- Ties a rear corner of a lid's sheet-steel shell to the lid's inner frame; one on each side, 3,000 a year.
- Datum: the shell wall's inner face and the frame's upper face, which meet at a right angle.
- The frame is narrower than the shell here. Its flat top, 1.2 mm galvanised steel, begins 7.2 mm inboard of the wall. On the right-hand side, an opening in it begins 26.5 mm inboard.
- A fixed hinge bracket stands in the gap between frame and wall. With the lid shut, its top is 10 mm or more below the frame's upper face within 9 mm of the screw, but slopes up toward the lid's front: 22 mm ahead of the screw it passes that face, and it ends about 25 mm above it. Nothing may hang down into that gap.
- The shell has a 2.9 mm hole for an M2.5 screw, 5.8 mm above the frame, driven from outside. The inside can't be reached once the shell is on.
- Load: the shell weighs about 2 kg and hangs on eight such screws when the lid stands upright, so about 2.5 N each, plus handling.

The part has to bridge 7.2 mm from the frame to the shell's wall without dropping into the gap, where the hinge bracket stands. An angle lying on top of the frame does that with one bend.

Its base reaches 22 mm inboard. That gives 14.8 mm of overlap on the flat frame for welding, and stops 4.5 mm short of the opening. Galvanised sheet like the frame's welds to it without a separate coating step.

The load is a few newtons, so 1 mm sheet is ample for strength but too thin for a good thread: M2.5 would get about two turns. A collar drawn inward from the sheet makes the thread 2 mm long, over four turns, and no nut is needed behind the wall.

The upright leg is 13 mm high. With the screw at 5.8 mm, the collar's edge stays 2 mm above the bend, so folding doesn't distort it.

CAD program (FreeCAD, mm):

```python
"""Shell bracket."""

import math

import FreeCAD as App
import Part
from FreeCAD import Vector

X = Vector(1, 0, 0)
Z = Vector(0, 0, 1)
T = 1
T_FRAME = 1.2
BOARD = 25
COLLAR = {2: 0.8, 2.5: 1, 3: 1.1, 4: 1.2}  # height of tapped collars
ROOF = 372
FRAME = ROOF + T + BOARD + T_FRAME
SHELL_SCREWS = [(y, 405) for y in (48, 171, 284, 429)]


def rods(d, way, length, points):
    return [Part.makeCylinder(d / 2, length, p, way) for p in points]


def collars(part, size, way, points, t=T):
    """Tapped collars, drawn out of the sheet along way from points on its far face."""
    length = t + COLLAR[size]
    part = part.multiFuse(rods(size + t, way, length, points))
    return part.cut(rods(size, way, length, points)).removeSplitter()


def flange(corner, out, up, width, leg, t=T):
    """A right-angle bend of radius t and its leg. corner: the middle of the outer edge, as if it were sharp."""
    side = out.cross(up)

    def at(x, y):
        return corner + out * x + up * y - side * (width / 2)

    def bend(r):
        d = r * math.sqrt(0.5)
        return Part.Arc(at(-2 * t, 2 * t - r), at(-2 * t + d, 2 * t - d), at(-2 * t + r, 2 * t)).toShape()

    section = Part.Wire([
        bend(2 * t),
        Part.makeLine(at(0, 2 * t), at(0, leg)),
        Part.makeLine(at(0, leg), at(-t, leg)),
        Part.makeLine(at(-t, leg), at(-t, 2 * t)),
        bend(t),
        Part.makeLine(at(-2 * t, t), at(-2 * t, 0)),
    ])
    return Part.Face(section).extrude(side * width)


part = Part.makeBox(20, 18, T, Vector(-22, -9, 0))
part = part.fuse(flange(Vector(0, 0, 0), X, Z, 18, 13)).removeSplitter()
part = collars(part, 2.5, -X, [Vector(0, 0, SHELL_SCREWS[3][1] - FRAME)])

result = part
Part.show(result)
```
